A rescue float has three handle stations, and at each a flexible tie crosses the crown and holds one end of the grip on either side; a second one crosses over it and holds the other ends. The cloth cover underneath is an arch of 204 mm radius. From the arch's axis at the middle of the station, the grips' webbing ends, 20 mm wide, are to be joined 172 mm out and 122 mm up, 38 mm aft to starboard and 38 mm forward to port. These places are for a handle set square on the crown; from the bow aft, the three are sewn on turned 1°, 5° and 2° to port about that axis, and their grips turn with them. A person can pull a grip with 500 N, of which this tie takes half. Swimmers pull it wet, in salt and sun. The yearly need is 600.

The brief asks for a flexible tie that lies flat on the arch and ends at two diagonal points. I hot-cut it from 1.5 mm webbing, which seals its edges, and set it over a form.

The strap runs at about 11° across the float, because its ends lie 38 mm aft on one side and 38 mm forward on the other. It hugs the arch for 40° each side of its middle. From there it runs straight on for 54 mm to the grip's end.

Across the crown it is about 40 mm wide, which gives room for stitching to the cover. The ends taper to 22 mm, just wider than the grips' 20 mm webbing. There the stress is 250 / (22 x 1.5) = 8 MPa. The shape is the same when turned by half a turn, so either end can go to starboard.

The part in CadQuery (millimetres):

```python
"""Under strap. X points aft from the middle of the station, and Y to starboard.
The starboard tail lies flat on Z = 0, so the part is turned by 40 degrees from its place in a handle set square on the crown:
the arch's axis runs along X through Y = 142.9, Z = -204."""

import math
import cadquery as cq

ARCH_R = 204
WEB_T = 1.5
UNDER_HUG, UNDER_TAIL, UNDER_REACH = 40, 54, 38


def neutral(radius, thickness):
    return 0.38 if radius <= thickness else 0.43 if radius <= 3 * thickness else 0.5


def allowance(angle, radius, thickness):
    return math.radians(abs(angle)) * (radius + neutral(radius, thickness) * thickness)


UNDER_ARC = allowance(UNDER_HUG, ARCH_R, WEB_T)
UNDER_END = (UNDER_REACH, UNDER_ARC + UNDER_TAIL)
UNDER_HALF = [(47, UNDER_ARC + 6), (UNDER_REACH + 11, UNDER_END[1] - 2), (UNDER_REACH - 11, UNDER_END[1] + 2), (6, UNDER_ARC + 6)]


def sides(y):
    """The strap's two edges in X, at y along the flat cloth between the tails."""
    (outer, knee), (inner, _) = UNDER_HALF[0], UNDER_HALF[-1]
    middle = (outer + inner) / 2 * y / knee
    half_width = (outer - inner) / 2
    return middle - half_width, middle + half_width


def rung(f):
    """The strap's cross-section at the fraction f of the way round the arch."""
    x0, x1 = sides(UNDER_ARC * (1 - 2 * f))
    a = math.radians(2 * UNDER_HUG * f)
    corners = [(x0, ARCH_R), (x1, ARCH_R), (x1, ARCH_R + WEB_T), (x0, ARCH_R + WEB_T)]
    return cq.Wire.makePolygon(
        [cq.Vector(x, UNDER_ARC - r * math.sin(a), r * math.cos(a) - ARCH_R) for x, r in corners],
        close=True,
    )


# The starboard tail, flat on Z = 0
x0, x1 = sides(UNDER_ARC)
starboard = (
    cq.Workplane("XY")
    .polyline([(x1, UNDER_ARC)] + UNDER_HALF + [(x0, UNDER_ARC)])
    .close()
    .extrude(WEB_T)
)

# The port tail is the same, half a turn about the radius through the arch's crown
hug = math.radians(UNDER_HUG)
axis = (0, UNDER_ARC, -ARCH_R)
crown = (0, UNDER_ARC - ARCH_R * math.sin(hug), ARCH_R * math.cos(hug) - ARCH_R)
port = starboard.rotate(axis, crown, 180)

# The cloth laid over the arch
arch = cq.Workplane(obj=cq.Solid.makeLoft([rung(k / 8) for k in range(9)]))

result = arch.union(starboard).union(port)
```
